- Tread for the wheel of a pool robot's trolley. It should roll quietly over tiles and joints and never go flat.
- Datum: the wheel's inner face, on the axle line.
- Axle height above ground: 88 mm.
- Rim: 138 mm across, from 1 to 33 mm, with a ridge 140.4 mm across round its middle at 15 mm. No glue; the tyre must hold by itself.
- Width available: 34 mm.
- Load: 100 N per wheel.
- Wet paving, sun, pool water, winter storage under load.
- 80,000 a year.

A solid foam ring cannot puncture and weighs little. It is foamed in a shut mould that parts in the middle of the tread.

The axle height sets the radius at 88 mm. The bore is 135 mm, 3 mm less than the rim, so the ring is stretched on by 2% and grips, while the rim's ridge presses into it. That leaves 19 mm of foam outside the rim to swallow tile joints.

Between its shoulders the tread is 24 mm wide. Under 100 N a contact patch 40 mm long and 24 mm wide carries 104 kPa on average, grooves included. The tyre then sinks 40²/(8 × 88) = 2.3 mm, about an eighth of its depth. Whether it keeps a flat spot after a winter must be tested.

Forty cross grooves, 2.2 mm deep, give grip on wet paving. They widen from the middle toward both sides, so each mould half draws off cleanly. The shoulders are rounded.

CAD program (CadQuery, mm):

```python
"""Tyre."""

import math
import cadquery as cq

TYRE_R = 88
RIM_R = 69
CADDY_WHEEL_W = 34
TYRE_GROOVES = 40


def lean(draft, height):
    return abs(height) * math.tan(math.radians(draft))


def groove_outline(z):
    """The outline of a groove at height z, widened by the draft away from the middle of the tyre."""
    grow = lean(2, z - CADDY_WHEEL_W / 2)
    slope = (2.6 - 1) / (2 + 2.2)
    r0, r1 = TYRE_R - 2.2 - grow, TYRE_R + 2 + grow
    side = grow * math.hypot(1, slope)
    w0 = 1 - grow * slope + side
    w1 = 2.6 + grow * slope + side
    return cq.Wire.makePolygon(
        [cq.Vector(r0, -w0, z), cq.Vector(r1, -w1, z), cq.Vector(r1, w1, z), cq.Vector(r0, w0, z)],
        close=True,
    )


tyre = (
    cq.Workplane("XZ")
    .polyline([
        (RIM_R - 1.5, 0),
        (TYRE_R - 6, 0),
        (TYRE_R - 0.4, 5),
        (TYRE_R, CADDY_WHEEL_W / 2),
        (TYRE_R - 0.4, CADDY_WHEEL_W - 5),
        (TYRE_R - 6, CADDY_WHEEL_W),
        (RIM_R - 1.5, CADDY_WHEEL_W),
    ])
    .close()
    .revolve(360, (0, 0), (0, 1))
)
tyre = tyre.edges("%CIRCLE").edges(cq.selectors.RadiusNthSelector(1)).fillet(5)
tyre = tyre.edges("%CIRCLE").edges(cq.selectors.RadiusNthSelector(-2)).fillet(8)

groove = cq.Solid.makeLoft([groove_outline(z) for z in (-1, CADDY_WHEEL_W / 2, CADDY_WHEEL_W + 1)], True)
grooves = (
    cq.Workplane("XY")
    .polarArray(0, 180 / TYRE_GROOVES, 360, TYRE_GROOVES)
    .eachpoint(lambda loc: groove.moved(loc))
)

result = tyre.cut(grooves)
```
